A drone's battery, 54 mm wide, 125 mm long, 44 mm high and 640 g, hangs beneath two rods and has to slide along them to balance different cameras, so it needs a carrier, at 3,000 a year and low cost. Four hangers on the rods meet the carrier's top face with M2.5 threads at (±21.7, ±46) and (±38.3, ±46) mm from its centre, y running along the rods. The pack lies against the underside on a foam pad, 34 mm wide, 96 mm long and 5 mm thick, and is held by two hook-and-loop straps, 20 mm wide and 1.5 mm thick, that pass round it and over the carrier at y = ±26; landings reach 3 g.

With the pack strapped below and the hangers screwed on above, the carrier can be one flat plate. I rout it from 2 mm phenolic laminate, which is cheap and needs no forming.

Four slots, 24 × 4 mm, start exactly at the pack's sides, 27 mm from the centre line, so the straps pull straight up and keep the pack from shifting sideways. At 3 g each slot carries 0.64 × 9.81 × 3 / 4 = 4.7 N, about 20 mm from the nearest hanger. Over a strip 20 mm wide that bends the plate to about 7 MPa, little for this laminate.

Eight 2.7 mm holes take the hanger screws, whose heads stand 2.5 mm below the plate. The four at x = ±21.7 lie over the pack, beside the pad, which holds the pack 5 - 2.5 = 2.5 mm off them. The pad must therefore be of foam firm enough that tight straps can't squeeze it to half its thickness, or the heads would press into the battery. The outline is cut in at the sides and ends, with 3 mm corner radii. Four windowed wings reach out to x = ±63.

The model, in build123d:

```python
"""Battery tray."""

from build123d import *

LAMINATE = 2
CORNER_R = 1.5  # routed corners
M25_CLEAR = 2.7
RAIL_X = 30
HANGER_BOLT = 8.3
HUB_HANGER_Y, TRAY_HANGER_Y = 62, 46
TRAY_QUARTER = [(38, 14), (63, 26), (63, 50), (56, 57), (20, 57), (14, 52)]
TRAY_WINDOW = [(44, 27), (57, 32), (57, 47), (53, 51), (44, 51)]
BATTERY = (54, 125, 44)
STRAP_Y = 26
STRAP_SLOT = (24, 4)


def about_y(half):
    """A closed outline from its half to the right of the y axis."""
    return half + [(-x, y) for x, y in half[::-1]]


def all_round(quarter):
    return about_y([(x, -y) for x, y in quarter[::-1]] + quarter)


def four(x, y):
    return [(x, y), (-x, y), (-x, -y), (x, -y)]


def outline(points, radius=0):
    """A face through the points, with rounded corners."""
    turning = sum(a[0] * b[1] - b[0] * a[1] for a, b in zip(points, points[1:] + points[:1]))
    with BuildSketch(mode=Mode.PRIVATE) as face:
        Polygon(*(points if turning > 0 else points[::-1]), align=None)
        if radius:
            fillet(face.vertices(), radius)
    return face.sketch


HUB_HANGER_HOLES, TRAY_HANGER_HOLES = (four(RAIL_X - HANGER_BOLT, y) + four(RAIL_X + HANGER_BOLT, y) for y in (HUB_HANGER_Y, TRAY_HANGER_Y))

with BuildPart() as tray:
    with BuildSketch():
        add(outline(all_round(TRAY_QUARTER), 2 * CORNER_R))
        for sx, sy in four(1, 1):
            add(outline([(sx * x, sy * y) for x, y in TRAY_WINDOW], CORNER_R), mode=Mode.SUBTRACT)
        with Locations(*four((BATTERY[0] + STRAP_SLOT[1]) / 2, STRAP_Y)):
            SlotOverall(*STRAP_SLOT, rotation=90, mode=Mode.SUBTRACT)
        with Locations(*TRAY_HANGER_HOLES):
            Circle(M25_CLEAR / 2, mode=Mode.SUBTRACT)
    extrude(amount=LAMINATE)

result = tray.part
```
